On a robot's hose retraction unit, a carriage slides along two 20 mm rods 84 mm apart, 2,000 units a year. It has 510 mm between the rear end block and the nose of an air cylinder, and must travel 350 mm. The cylinder pushes midway between the rods with 1,180 N through an M16 threaded rod end. The hose pulls back on a pulley 121 mm above the rods, whose 10 mm carrying plate has four M8 holes on 120 × 40 mm. Toward the front of the travel this plate passes over the cylinder, whose top is 29 mm above the rods' centres. Bought plain bushes measure 20 × 23 × 25 mm. Screw heads lie 24 mm below the rods' centres, and side rails stand 120 mm apart.

Push and pull act 121 mm apart in height, so the danger is jamming. The carriage takes all the length that the stroke leaves, 510 − 350 = 160 mm, and has a bush at each end of both bores. Their centres are 133 mm apart, more than the pulley's height. The two bushes at each end then carry 1,180 × 121 / 133 = 1,070 N together, or 535 N each, about 1.1 MPa.

The block is 116 mm wide, 2 mm clear of each rail, and reaches 20 mm below the rods, 4 mm above the screw heads. Above them it rises 32 mm, which carries the plate 3 mm clear over the cylinder and leaves 18 mm of thread for the plate's M8 screws. The M16 thread sits in the front face, on the rods' level.

Aluminium 6061-T6 keeps a moving part light on an arm. It is milled from a block in three set-ups, with both bores through from end to end, and anodised. Both bores have a 0.5 mm lead-in at each end: with one at the front alone, the rear bushes would be pressed in over a sharp edge. A back-chamfering tool cuts the rear one through the bore in the same set-up.

The part in CadQuery (millimetres):

```python
"""Carriage. z runs along the rods; y is up."""

import math
import cadquery as cq

PITCH = {3: 0.5, 4: 0.7, 5: 0.8, 6: 1, 8: 1.25, 10: 1.5, 12: 1.75, 16: 2, 20: 2.5}
TAP_DRILL = {3: 2.5, 4: 3.3, 5: 4.2, 6: 5, 8: 6.8, 10: 8.5, 12: 10.2, 16: 14, 20: 17.5}
LEAD = 0.5
BLOCK_HALF = 58
GUIDE_D = 20
GUIDE_Y = 42
CARRIAGE_L = 160
BLOCK_TOP = 32


def at_y(x=0, y=0, z=0, way=1):
    return cq.Location(cq.Plane(origin=(x, y, z), xDir=(0, 0, 1), normal=(0, way, 0)))


def drill_point(d, angle=140):
    return d / 2 / math.tan(math.radians(angle / 2))


def tapped(body, places, m, depth):
    """Blind threads; the core hole runs three pitches deeper."""
    r, core = TAP_DRILL[m] / 2, depth + 3 * PITCH[m]
    tool = (
        cq.Workplane("XZ")
        .polyline([(0, 0), (m / 2, 0), (m / 2, -depth), (r, -depth), (r, -core), (0, -core - drill_point(2 * r))])
        .close()
        .revolve(360, (0, 0), (0, 1))
        .val()
    )
    for place in places:
        body = body.cut(cq.Workplane(obj=tool.moved(place)))
    return body


CARRIAGE_HOLES = [(x, y) for x in (20, CARRIAGE_L - 20) for y in (-20, 20)]
GUIDE_PLACES = [(side, 0) for side in (-GUIDE_Y, GUIDE_Y)]
CARRIAGE_LOW = -20
CARRIAGE_THREADS = [at_y(y, BLOCK_TOP, x) for x, y in CARRIAGE_HOLES]

carriage = (
    cq.Workplane("XY")
    .box(2 * BLOCK_HALF, BLOCK_TOP - CARRIAGE_LOW, CARRIAGE_L, centered=(True, False, False))
    .translate((0, CARRIAGE_LOW, 0))
    .faces(">Z")
    .workplane(origin=(0, 0, CARRIAGE_L))
    .pushPoints(GUIDE_PLACES)
    .hole(GUIDE_D + 3)
    .edges("%CIRCLE")
    .chamfer(LEAD)  # lead-in for the bushes at both ends
)
carriage = tapped(carriage, [cq.Location((0, 0, CARRIAGE_L))], 16, 20)
carriage = tapped(carriage, CARRIAGE_THREADS, 8, 18)

result = carriage
```
